Fixed half of a hinged current-transformer ring round 660 V cables: it stands on a panel and holds half the coil. Datum: window centre, x to the hinge, y up, z along the cable, mm.
- Window Ø65, ring Ø110, depth 28. Panel at y -55.5; ties 8 x 1.5 at x ±40.
- Upper half: tongues 22.6 along z, from |x| 35.5, down to y -2.5; a pad 20 along z and 5 along x, at x -51.5, rests on this part's rim at y -0.2 under the latch's pull. Hinge pin Ø3 x 22 at (57, -1), with a central knurl 5 long, 3.15 over its crests; opening 92°.
- Latch rivet Ø2.5 at (-60, -9), cheeks 12.2 apart, 300 N.
- Core R40-46, |z| 8; formers R37.8-49, |z| 11.3, flanges at y -4, and a saddle (a rib 2 wide) at x 0.
- Front cover, 1.5 thick.
- Lead grip: 6.8 x 3.6 hole at R49.3, -38°. Solder pin Ø1 at R50.5, -54°. Link Ø2.2 at x 50.2, z 10.
- 50 N on the open half, 119 from the pin. Damp indoor air, V-0. 20,000 a year.

Insulation, foot, hinge and latch mounts can be one piece if it is moulded, so I use flame-retardant PA6, pulled along z with 1° draft. The tongue sockets open upward and the pockets in boss and sole downward, so the mould needs a slide on each of these sides. The coil drops into a trough that is open at the front, with a 2.5 mm floor and about 3 mm of wall toward the cable. A 1.5 mm rebate with a ledge takes the cover.

The rim stops 0.2 mm below the split, so the cores can meet first. Its sockets leave the tongues 0.15 mm a side along z.

The hinge pin presses into a 7 mm wide knuckle. A buttress on it stops the open half 8.5 to 11 mm from the pin, where 50 N becomes about 610 N.

The latch boss is 11.7 mm wide, which leaves 0.25 mm to each cheek. Boss, foot and hinge lug are cored to keep the walls even. The ties pass through two 15 x 4 mm slots. A slot 1.8 mm wide squeezes the 2.2 mm link, and a pillar holds the solder pin up to the iron.

CAD program (build123d, mm):

```python
"""Lower shell."""

from math import radians, tan
from build123d import *

R_WINDOW, R_RING, THICK = 32.5, 55, 28
AXIS_HEIGHT = 55.5
WALL, EDGE_R, DRAFT = 2.5, 1.2, 1
REBATE, LEDGE = 1.5, 0.6  # the step on which a cover stops, flush with the face
RIM = 0.2  # each rim stands back from the split, so that nothing prises the hinge
LAP_X, LAP_W, LAP_DEPTH, LAP_LEAD = 35.5, 22.6, 2.5, 1.6  # 9.6 of creepage from window to core
PLAY = 0.2
FACE = THICK / 2
FLOOR, LAND = FACE - WALL, FACE - REBATE
LEAN = LAND * tan(radians(DRAFT))  # of an inside wall, from its end to the middle
PAD_W, PAD_TOP = 30.5, 54.5
SHOULDER, FLANK, WAIST, TOE = (R_RING, -23), (49.8, -33), (47.8, -46.5), (R_RING, -52)
SLOT, SLOT_PITCH, SLOT_Y = (15, 4), 80, -52
KEY, SQUARE, SQUARE_AT = (3.6, 1.2), (2.8, 2.2), (28.6, -52.5)
KEY_STEP, BORE_STEP = (3, 1.4, 3), (0.4, 3)
HOLLOW = [(22.5, -17.5), (22.5, -53), (30, -53), (30, -47.5), (45.5, -47.5), (45.5, -39), (48, -30.5),
          (52.5, -23), (52.5, -17.5)]
HINGE = (57, -1)
EAR_R = 3
LUG_BOTTOM = -12
EAR_X, EAR_ROOM = HINGE[0] + EAR_R, EAR_R + 0.3
KNUCKLE_R = 4.2
KNUCKLE_W = 7
PIN_D = 3
OPENING, STOP_ARM, STOP_ANGLE = 92, 11, 44  # when open, a buttress on the ears meets one on the knuckle
PIVOT, BOSS_R, BOSS_W = (-60, -9), 3.6, 11.7
POCKET = (6, 1.8, 7)
BOSS_POCKET = (-56.1, -7.6)
RIVET_D = 2.5
CORE_IN, CORE_OUT, CORE_W = 40, 46, 16
CORE_MID = (CORE_IN + CORE_OUT) / 2
POLE_ROOM = (CORE_IN - 1.3, CORE_OUT + 0.8)  # wider inside, where the nylon's swelling closes it
FLANGE_OUT = 49
FLANGE_Y = 4
SADDLE_W = 2
POST_H = 4.5
TERMINAL_D = 1
TERMINAL_Z = 1.5
FLOAT = 1.5  # the upper core stands out this far while the ring is open
LANE_R = 50.5
GRIP = (6.8, 3.6)
GRIP_R = 49.3
OUTLET_ANGLE = -38
GRIP_PLACE = Rot(0, 0, OUTLET_ANGLE) * Pos(GRIP_R, 0, -FLOOR) * Rot(0, 0, 90)
PILLAR_ANGLE, PILLAR_W, PILLAR_TOP = -54, 3.6, 6.5
PILLAR_PLACE = Rot(0, 0, PILLAR_ANGLE) * Pos(LANE_R, 0, PILLAR_TOP)
LINK_D, LINK_X, LINK_Z, MOUTH_R = 2.2, 50.2, 10, 0.8
PINCH_W, SLIP_W = LINK_D - 0.4, LINK_D + 0.6  # clamped in the lower joint wall, sliding in the upper
CLIP, CLIP_X, CLIP_ANGLE = (1.2, 5, 5), 49.1, 34  # a finger in the upper shell grips its other end against the wall


def half_ring(inset, joint, upper):
    """Outline of a half ring, inset from the case's outside and cut off short of the split."""
    top = PAD_TOP - inset if upper else R_RING
    with BuildSketch() as half:
        Circle(R_RING - inset)
        if upper:
            with Locations((0, top)):
                Trapezoid(PAD_W - 2 * inset, 3, 65, align=(Align.CENTER, Align.MAX))
        Circle(R_WINDOW + inset, mode=Mode.SUBTRACT)
        with Locations((0, (top + joint) / 2 * (1 if upper else -1))):
            Rectangle(3 * R_RING, top - joint, mode=Mode.INTERSECT)
    return half.sketch


def joint_wall(upper):
    """Distance from the split to the inside of the wall that keeps the former in."""
    return FLANGE_Y - LEAN - (FLOAT if upper else PLAY)


def link_slot(upper):
    """Leads the link through a joint wall, over the tips of the pins. The corners that it bends or slides round are rounded."""
    width, side = (SLIP_W, 1) if upper else (PINCH_W, -1)
    inside, flare = joint_wall(upper) + PLAY, 2 * MOUTH_R + PLAY
    with BuildPart() as slot:
        with BuildSketch(Pos(LINK_X, 0, LAND)) as outline:
            Rectangle(width, 2 * FLANGE_Y)
            Rectangle(width + flare, RIM)
            with Locations((-width / 2, side * inside)):
                Rectangle(flare, PLAY)
            fillet(outline.vertices().filter_by(lambda v: abs(v.X) < width / 2 + PLAY and abs(v.Y) < inside), MOUTH_R)
        extrude(amount=LINK_Z - width / 2 - LAND, taper=DRAFT)
    return slot.part


def link_clip():
    """A finger on the upper shell's floor, with a lead-in: the link is pushed down between it and the outer wall."""
    with BuildPart() as clip:
        with BuildSketch(Pos(CLIP_X, 0, -FLOOR)):
            RectangleRounded(*CLIP[:2], 0.5)
        extrude(amount=CLIP[2], taper=DRAFT)
        split(bisect_by=Plane((CLIP_X, 0, CLIP[2] - FLOOR), z_dir=(-3, 0, -1)))
    return Rot(0, 0, CLIP_ANGLE) * clip.part


def pin_pillar():
    """A rib on the lower shell's outer wall that holds the S2 pin up to the soldering iron."""
    with BuildPart() as pillar:
        with BuildSketch(Pos(WALL / 2, 0, -FLOOR - PILLAR_TOP)):
            SlotCenterToCenter(WALL, PILLAR_W)
        extrude(amount=FLOOR + PILLAR_TOP, taper=DRAFT)
        Hole((TERMINAL_D - 0.01) / 2, POST_H - TERMINAL_Z)
    return PILLAR_PLACE * pillar.part


def coil_room(upper):
    """The hollow of a shell: cover rebate, trough, core windows and the ways of the leads."""
    with BuildPart() as room:
        with BuildSketch(Plane.XY.offset(FACE)):
            add(half_ring(WALL, 0, upper))
        extrude(amount=-REBATE, taper=DRAFT)
        with BuildSketch(Plane.XY.offset(LAND)):
            add(half_ring(WALL + LEDGE, joint_wall(upper), upper))
        extrude(amount=-LAND - FLOOR, taper=DRAFT)
        fillet(room.edges().group_by(Axis.Z)[0].filter_by(lambda e: e.length > PAD_W), 0.5)
        with BuildSketch(Plane.XY.offset(LAND)):
            with GridLocations(sum(POLE_ROOM), 0, 2, 1):
                Rectangle(POLE_ROOM[1] - POLE_ROOM[0], 3 * FLANGE_Y)
        extrude(amount=-(LAND + CORE_W / 2 + PLAY), taper=DRAFT)
        add(link_slot(upper))
        with BuildSketch(Pos(0, CORE_MID if upper else -CORE_MID, -FLOOR)):  # studs that centre the saddle
            with GridLocations(2 * SADDLE_W, 0, 2, 1):
                Circle(SADDLE_W / 2)
        extrude(amount=1.2, taper=DRAFT, mode=Mode.SUBTRACT)
        if upper:
            add(link_clip(), mode=Mode.SUBTRACT)
        else:
            add(pin_pillar(), mode=Mode.SUBTRACT)
            with BuildSketch(GRIP_PLACE):
                SlotOverall(*GRIP)
            extrude(amount=WALL, both=True)
    return room.part


def laps(socket):
    """Tongues on the upper rims, or their sockets: they line the poles up and screen them from the window."""
    play = PLAY if socket else 0
    with BuildPart() as lap:
        with BuildSketch(Plane.XZ.offset(-RIM)):
            with Locations((LAP_X - 1.5 * play, 0)):
                Rectangle(CORE_IN - LAP_X + 3 * play, LAP_W + 1.5 * play, align=(Align.MIN, Align.CENTER))
        extrude(amount=RIM + LAP_DEPTH + play, taper=DRAFT)
        if not socket:
            chamfer(lap.edges().group_by(Axis.Y)[0].filter_by(Axis.X), LAP_LEAD)
        mirror(about=Plane.YZ)
    return lap.part


def latch_pocket(top):
    """Boss and hook are cored from below."""
    with BuildPart() as pocket:
        with BuildSketch(Plane.ZX.offset(top[1] - POCKET[2])):
            with Locations((0, top[0])):
                Rectangle(*POCKET[:2])
        extrude(amount=POCKET[2], taper=DRAFT)
    return pocket.part


def sole_pockets():
    with BuildPart() as pockets:
        with BuildSketch(Plane.ZX.offset(-AXIS_HEIGHT)):
            for x, length in (15, 10), (50.8, 3):
                with GridLocations(0, 2 * x, 1, 2):
                    RectangleRounded(2 * FLOOR, length, 1)
        extrude(amount=WALL, taper=DRAFT)
    return pockets.part


def face_edges(piece):
    """Outline of a front face, without the edges at the split."""
    return piece.edges().group_by(Axis.Z)[-1].filter_by(lambda e: abs(e.center().Y) > WALL)


def hinge_lug():
    shelf = HINGE[1] - EAR_ROOM  # level outside the pin, so that the ears can lie down on opening
    with BuildPart() as lug:
        with BuildSketch() as outline:
            Polygon((R_RING - WALL, LUG_BOTTOM), (EAR_X, LUG_BOTTOM), (EAR_X, shelf), (HINGE[0] - 1, shelf),
                    (HINGE[0] - 1, -1.5 * RIM), (R_RING - WALL, -1.5 * RIM), align=None)
            fillet(outline.vertices().sort_by_distance((EAR_X, LUG_BOTTOM))[0], 5)
        extrude(amount=FACE)
        draft(lug.faces().filter_by(Plane.XY, reverse=True), Plane.XY, DRAFT)
        fillet(face_edges(lug).filter_by(lambda e: e.center().Y < shelf - 1), 0.4)
        mirror(about=Plane.XY)
    return lug.part


def buttress(angle, side, *root):
    """One half of the opening stop. Its face points at the pin and is relieved there, so that it bears at its tip."""
    face = [(0, side), (STOP_ARM - WALL, 0), (STOP_ARM, 0), (STOP_ARM, side * 1.5)]
    with BuildSketch() as outline:
        Polygon(*[*[Vector(HINGE) + Vector(p).rotate(Axis.Z, angle) for p in face], *root][::side], align=None)
    return outline.sketch


def hinge_knuckle():
    """Carries the pin between the ears, and stops the open ring."""
    with BuildPart() as knuckle:
        with BuildSketch():
            add(buttress(STOP_ANGLE - OPENING, -1, (R_RING - 1, LUG_BOTTOM - 3)))
            with Locations(HINGE):
                Circle(KNUCKLE_R)
        extrude(amount=KNUCKLE_W / 2)
        draft(knuckle.faces().filter_by(Plane.XY, reverse=True), Plane.XY, DRAFT)
        mirror(about=Plane.XY)
    return knuckle.part


sole = -AXIS_HEIGHT - PLAY
with BuildPart() as shell:
    with BuildSketch() as outline:
        with BuildLine():
            Polyline(SHOULDER, (R_RING, 1), (0, 1), (0, sole), (R_RING, sole), TOE, WAIST)
            ThreePointArc(WAIST, FLANK, SHOULDER)
        make_face()
        for corner, radius in (SHOULDER, 6), (WAIST, 6.5), (TOE, 2.5), ((R_RING, sole), 1.5):
            fillet(outline.vertices().sort_by_distance(corner)[0], radius)
        mirror(about=Plane.YZ)
        Circle(R_WINDOW, mode=Mode.SUBTRACT)
    extrude(amount=FACE, taper=DRAFT)
    fillet(face_edges(shell), EDGE_R)
    mirror(about=Plane.XY)
    split(bisect_by=Plane.XZ.offset(AXIS_HEIGHT), keep=Keep.BOTTOM)  # sole and rims are flat, without draft
    split(bisect_by=Plane.XZ.offset(RIM))

    add(hinge_lug())
    with Locations(HINGE):
        Cylinder(EAR_ROOM, THICK, mode=Mode.SUBTRACT)
    add(hinge_knuckle())
    with BuildSketch():  # latch boss
        with Locations((PIVOT[0] + 3, PIVOT[1])):
            SlotCenterToCenter(6, 2 * BOSS_R)
    extrude(amount=BOSS_W / 2, both=True, taper=DRAFT)
    with Locations(HINGE):
        Hole(PIN_D / 2)
    with Locations(PIVOT):
        Hole((RIVET_D + PLAY) / 2)
    add(latch_pocket(BOSS_POCKET), mode=Mode.SUBTRACT)

    add(coil_room(False), mode=Mode.SUBTRACT)
    add(laps(socket=True), mode=Mode.SUBTRACT)
    with BuildSketch(Plane.XY.offset(-FLOOR)):  # seat under the former's saddle
        with Locations((0, LEAN - FLANGE_OUT - PLAY / 2)):
            Rectangle(SADDLE_W, 4, align=(Align.CENTER, Align.MAX))
    extrude(amount=FLOOR + CORE_W / 2, taper=DRAFT)

    for side in 1, -1:  # slots for ties or push-in tabs
        with BuildSketch(Plane.XY.offset(side * FACE)):
            with Locations((-SLOT_PITCH / 2, SLOT_Y), (SLOT_PITCH / 2, SLOT_Y)):
                Rectangle(*SLOT)
            with Locations((SLOT_PITCH / 2, SLOT_Y - (SLOT[1] - KEY[1]) / 2)):
                Rectangle(*KEY, mode=Mode.SUBTRACT)
        extrude(amount=-side * FACE, taper=DRAFT, mode=Mode.SUBTRACT)
    with BuildSketch(Pos(SLOT_PITCH / 2, SLOT_Y - SLOT[1] / 2 + KEY[1])):  # step on the key
        Rectangle(*KEY_STEP[:2])
    extrude(amount=FACE - KEY_STEP[2], both=True, taper=DRAFT)
    with Locations((*SQUARE_AT, FACE)):  # raised square beside the keyed slot
        Box(*SQUARE, 0.5)
    with BuildSketch(Plane.XY.offset(-FACE)):  # fine step round the window, near its rear edge
        Circle(R_WINDOW + BORE_STEP[0])
    extrude(amount=BORE_STEP[1], taper=DRAFT, mode=Mode.SUBTRACT)
    with BuildSketch(Plane.XY.offset(FLOOR)) as hollows:  # foot and lug are cored from the rear
        Polygon(*HOLLOW, align=None)
        Circle(R_RING - 1, mode=Mode.SUBTRACT)
        fillet(hollows.vertices(), 0.5)
        mirror(about=Plane.YZ)
        with Locations((R_RING + 0.7, LUG_BOTTOM + 4)):
            Circle(1.6)
    extrude(amount=WALL - THICK, taper=-DRAFT, mode=Mode.SUBTRACT)
    add(sole_pockets(), mode=Mode.SUBTRACT)

result = shell.part
```
